The suction blower of a cleaning robot must come out backward for service, through the steel wall that it sits in. This part carries it and closes the wall.

Seen from behind, in mm from the blower's axis:

- The wall has a 103 mm round hole. A 28 mm wide cable slot runs from it to 98 below the axis. Both must be covered.
- Four M4 nuts are in the wall, at 44.5 to each side, above and below.
- The blower is 100 mm in diameter, weighs 0.85 kg and points forward. Its rear face has three M4 threads on a 76 mm circle, one at the top.
- It blows out through a 50 mm mouth on the axis and draws in through a 26 mm bore. Fingers must stay out.
- There is free room for 63 above, 61 to the right, 83 to the left and 118 below.
- The stowed drain hose hangs upright 27 behind the wall, from 5 to 45 right of the axis and up to 31 above it. It pulls out of its clip by hand.
- In front, the blower's 32 mm pipe ends in the waste tank, where a float cage is snapped onto it. The cage comes out by the tank's hatch.

Indoor air, damp exhaust. 1,500 a year.

A flat plate does the whole job, so there is nothing to fold. It is laser-cut from 3 mm aluminium 5052 and powder-coated against the damp exhaust.

The blower is screwed to it first, by three 4.5 mm holes on the 76 mm circle. Then both go into the wall as one unit, and four more screws hold the plate. For service, the drain hose is pulled from its clip, and the float cage is taken off the blower's pipe through the tank's hatch. Taking out the four screws then brings the blower along.

The plate is 112 mm wide, which covers the round hole and leaves metal round the four screws. Below, it narrows to a tail that ends at 104 mm and covers the cable slot.

The exhaust leaves through five slots, each 5 mm high, that follow the round mouth. The slots are cut with the outline and need no separate grille. Together they open about 950 mm², against 531 mm² in the blower's own intake, so the grille is not the narrowest place in the air's way.

The model, in FreeCAD:

```python
"""Blower plate. Draws the blower out backward; the exhaust leaves by its grille.

Drawn in the robot's coordinates: x points backward, y right and z up, from the floor under the middle of the drive axle.
The blower's axis is at y = 55, z = 645, and the wall's rear face at x = 88."""

import math
import FreeCAD as App
import Part
from FreeCAD import Vector

SHEET = 3
SPINE_X = 88
BLOWER = (55, 645)


def across(half):
    """An outline from its half on the +u side."""
    return half + [(-u, v) for u, v in half[::-1] if u]


def polar(centre, radius, degrees):
    return centre[0] + radius * math.cos(math.radians(degrees)), centre[1] + radius * math.sin(math.radians(degrees))


SCREWS = {
    "blower": [polar(BLOWER, 38, a) for a in (90, 210, 330)],
    "blower plate": [polar(BLOWER, 63, a) for a in (45, 135, 225, 315)],
}
CLEARANCE = {"M4": 4.5}


def slot(y0, y1, z, r):
    """A slot through the sheet, between the centres of its round ends."""
    x = SPINE_X - 1
    wire = Part.Wire([
        Part.LineSegment(Vector(x, y0, z - r), Vector(x, y1, z - r)).toShape(),
        Part.Arc(Vector(x, y1, z - r), Vector(x, y1 + r, z), Vector(x, y1, z + r)).toShape(),
        Part.LineSegment(Vector(x, y1, z + r), Vector(x, y0, z + r)).toShape(),
        Part.Arc(Vector(x, y0, z + r), Vector(x, y0 - r, z), Vector(x, y0, z - r)).toShape(),
    ])
    return Part.Face(wire).extrude(Vector(SHEET + 2, 0, 0))


y, z = BLOWER
points = [Vector(SPINE_X, y + u, z + v) for u, v in across([(22, -104), (56, -56), (56, 56)])]
plate = Part.Face(Part.makePolygon(points + points[:1])).extrude(Vector(SHEET, 0, 0))
plate = plate.makeFillet(10, [e for e in plate.Edges if e.BoundBox.XLength > SHEET / 2])

tools = []
for v, half in ((-18, 15), (-9, 22), (0, 24), (9, 22), (18, 15)):
    tools.append(slot(y - half + 2.5, y + half - 2.5, z + v, 2.5))
for places in SCREWS.values():
    for u, v in places:
        tools.append(Part.makeCylinder(CLEARANCE["M4"] / 2, SHEET + 2, Vector(SPINE_X - 1, u, v), Vector(1, 0, 0)))

result = plate.cut(tools)
Part.show(result)
```
